A robot's upper arm needs its middle piece, between a hub below and a fork above. From the centre of the hub's 120 by 110 mm face, x runs rearward and z up. That face has M6 threads at (±43, ±46) and two 4 mm dowels at (−6, ±50), standing 5 mm proud. The fork's face, of the same size, lies parallel at z = 76 with its centre at x = −12. It has six M6 threads on a 74 mm circle about x = −6, and the same two dowels about that centre. The fork is joined first on a bench; the hub's screws must then be reached from outside. A cable bundle 25 mm across passes through, centred 13 mm to one side. Bending peaks at 395 N m. Yearly need: 800, with no money for permanent moulds.

A short hollow piece with two flat ends suits sand casting in A356 round one straight core. Only the seams, holes and screw seats are milled.

The core leaves a bore of 88 mm. At the top it closes to a flange 10 mm thick with a 56 mm opening, which passes the bundle and takes the six upper screws from inside. The lower four stand in scallops milled from the sides, over another 10 mm of metal.

Outside, the section slims from 120 by 110 to about 112 by 106 and shifts forward to meet the fork. As an ellipse round the bore it has a second moment of 4.4 million mm⁴, so 395 N m gives about 5 MPa. The wall is near 5 mm where the front scallops come closest to the bore, and only 2 to 3 mm of metal is left outside the dowel holes.

At each seam one dowel enters a hole and the other a slot, so their spacing may scatter by 0.2 mm.

CAD program (CadQuery, mm):

```python
"""Arm waist."""

import math
import cadquery as cq

NEAR, FAR = -1, 1  # the sides at -y and +y; the cable bundle passes toward +y
DRAFT = 1
STOCK = 2
DRILL_POINT = 118
DOWEL_D = 4
DOWEL_HOLE = 5.5
DOWEL_FLOAT = 0.2  # each way: of two dowels one enters a slot along their line
CLEARANCE = {3: 3.4, 4: 4.5, 5: 5.5, 6: 6.6, 12: 13.5}
ARM_DEPTH, ARM_FULL = 120, 7
ARM_WIDTH = 110
WAIST_TOP = cq.Vector(-12, 0, 76)
WAIST_ROWS = [(-STOCK, 0, ARM_DEPTH, ARM_WIDTH, ARM_FULL), (14, -2, 118, 109, 5.3), (30, -5, 114, 107, 3), (46, -7, 112, 106, 2.5),
              (62, -9.5, 115, 107, 3.2), (WAIST_TOP.z + STOCK, WAIST_TOP.x, ARM_DEPTH + 0.5, ARM_WIDTH + 0.5, ARM_FULL + 1.5)]
SEAM_SCREWS, SEAM_FLANGE, SEAM_DOWELS = [(x, y) for x in (-43, 43) for y in (-46, 46)], 10, 50
WAIST_BORE = 88
WAIST_OPENING = 56
WAIST_PCD = 74


def grown(half):
    """What the draft adds in the parting to an outline given at that half-width."""
    return half * math.tan(math.radians(DRAFT))


def limb(rows):
    """A loft through superelliptic sections of the upper arm, drafted from y = 0."""
    wires = []
    for z, x, depth, width, full in rows:
        half = []
        for k in range(25):
            c, s = math.cos(math.radians(7.5 * k)), math.sin(math.radians(7.5 * k))
            reach = (abs(c) ** full + abs(s) ** full) ** (-1 / full)
            y = width / 2 * s * reach
            half.append((x + (depth / 2 - 1.3 * grown(y)) * c * reach, y))
        wires.append(cq.Wire.assembleEdges([
            cq.Edge.makeSpline([cq.Vector(u, side * y, z) for u, y in half[::side]], parameters=list(range(25)))
            for side in (FAR, NEAR)
        ]))
    return cq.Workplane(obj=cq.Solid.makeLoft(wires))


def hole_and_slot():
    """Takes two dowels whatever their distance scatters by."""
    drill, length = DOWEL_D - 0.2, DOWEL_HOLE + 1
    tip = drill / 2 / math.tan(math.radians(DRILL_POINT / 2))
    pilot = (
        cq.Workplane("XZ")
        .polyline([(0, 0), (drill / 2, 0), (drill / 2, -length), (0, -length - tip)])
        .close()
        .revolve(360, (0, 0, 0), (0, 1, 0))
    )
    hole = cq.Workplane("XY", origin=(0, 0, -DOWEL_HOLE)).circle(DOWEL_D / 2).extrude(DOWEL_HOLE + 0.5)
    slot = (
        cq.Workplane("XY", origin=(0, 0, -DOWEL_HOLE))
        .slot2D(DOWEL_D + 2 * DOWEL_FLOAT, DOWEL_D, 90)
        .extrude(DOWEL_HOLE + 0.5)
    )
    first = hole.union(pilot).translate((WAIST_AXIS, -SEAM_DOWELS, 0))
    second = slot.union(pilot).translate((WAIST_AXIS, SEAM_DOWELS, 0))
    return first.union(second)


WAIST_AXIS = WAIST_TOP.x / 2

# lower and upper seam
waist = limb(WAIST_ROWS).intersect(cq.Workplane("XY").box(200, 200, WAIST_TOP.z, centered=(True, True, False)))

# bore, inner flange and opening
axis = cq.Workplane("XY", origin=(WAIST_AXIS, 0, -2 * STOCK))
waist = (
    waist
    .cut(axis.circle(WAIST_BORE / 2).extrude(WAIST_TOP.z - SEAM_FLANGE + STOCK))
    .cut(axis.circle((WAIST_BORE - 1) / 2).extrude(WAIST_TOP.z - SEAM_FLANGE + 2 * STOCK))
    .cut(axis.circle(WAIST_OPENING / 2).extrude(WAIST_TOP.z + 4 * STOCK))
)

# screw scallops
scallop = (
    cq.Workplane("XY")
    .box(34, 20, 32, centered=(True, True, False))
    .edges("|Y")
    .fillet(3.5)
)
for x, y in SEAM_SCREWS:
    waist = waist.cut(scallop.translate((x + math.copysign(8, x), y + math.copysign(10 - 6, y), SEAM_FLANGE)))

# lower and upper seam screws
lower_screws = (
    cq.Workplane("XY", origin=(0, 0, -1))
    .pushPoints(SEAM_SCREWS)
    .circle(CLEARANCE[6] / 2)
    .extrude(SEAM_FLANGE + 2)
)
upper_screws = (
    cq.Workplane("XY", origin=(WAIST_AXIS, 0, WAIST_TOP.z - SEAM_FLANGE - 1))
    .polarArray(WAIST_PCD / 2, 30, 360, 6)
    .circle(CLEARANCE[6] / 2)
    .extrude(SEAM_FLANGE + 2)
)
waist = waist.cut(lower_screws).cut(upper_screws)

# lower and upper dowels
dowels = hole_and_slot()
waist = waist.cut(dowels.mirror("XY")).cut(dowels.translate((0, 0, WAIST_TOP.z)))

result = waist
```
